- Two of these hang a foot tread under a short arm, one on each side of it.
- Datum: midway between two M8 bolts, which are 34 mm apart along the arm and clamp both lugs to it.
- Arm: rectangular tube, 31.75 mm wide and 25.4 mm deep, centred on the bolt line.
- Tread: flat steel tube 50.8 mm wide, with its top face 20 mm below the bolt line. The lug is welded to it.
- Load: a 1,080 N user steps on one foot at a time, about 100 mm off the middle. That pulls roughly 3.6 kN through the lug on that side.
- Bare feet come close to it.
- 20,000 a year.

The lug works in tension between two bolts and a weld, so a flat plate is enough. I blank and pierce it from 2.66 mm S235 in one stroke, tumble it, weld it to the tread and paint them together.

The bottom edge is 42 mm long between its rounded corners, which keeps the weld on the tread's 50.8 mm face: 3,600 / (42 x 2.66) = 32 MPa. Above that the plate widens to 60 mm, so each hole has 8.5 mm of steel beside it. The top edge is 12 mm above the bolt line, just inside the arm's depth.

The holes are 9 mm, to allow for some pull from welding. Each bolt bears 1,800 / (8 x 2.66) = 85 MPa on its hole. The upper corners have a 5 mm radius because of the bare feet.

The part in FreeCAD (millimetres):

```python
"""Tread lug."""

import FreeCAD as App
import Part
from FreeCAD import Vector

PLATE = 2.66
M8_HOLE = 9
TREAD_DROP = 20
TREAD_BOLTS = (-17, 17)
TREAD_LUG = [(-30, 12), (-30, -10), (-22, -TREAD_DROP), (22, -TREAD_DROP), (30, -10), (30, 12)]
TREAD_HOLES = [(k, 0) for k in TREAD_BOLTS]


def upright_edges(shape):
    """Edges that run through the plate thickness."""
    return [e for e in shape.Edges if abs(e.CenterOfMass.z - PLATE / 2) < 1e-4]


outline = Part.makePolygon([Vector(x, y, 0) for x, y in TREAD_LUG + TREAD_LUG[:1]])
lug = Part.Face(outline).extrude(Vector(0, 0, PLATE))

# Upper and side corners
corners = [e for e in upright_edges(lug) if e.CenterOfMass.y > -TREAD_DROP + 1e-4]
lug = lug.makeFillet(5, corners)

# Bottom corners
corners = [e for e in upright_edges(lug) if e.CenterOfMass.y < -TREAD_DROP + 1e-4]
lug = lug.makeFillet(2, corners)

holes = [Part.makeCylinder(M8_HOLE / 2, PLATE + 2, Vector(x, y, -1)) for x, y in TREAD_HOLES]
result = lug.cut(holes)

Part.show(result)
```
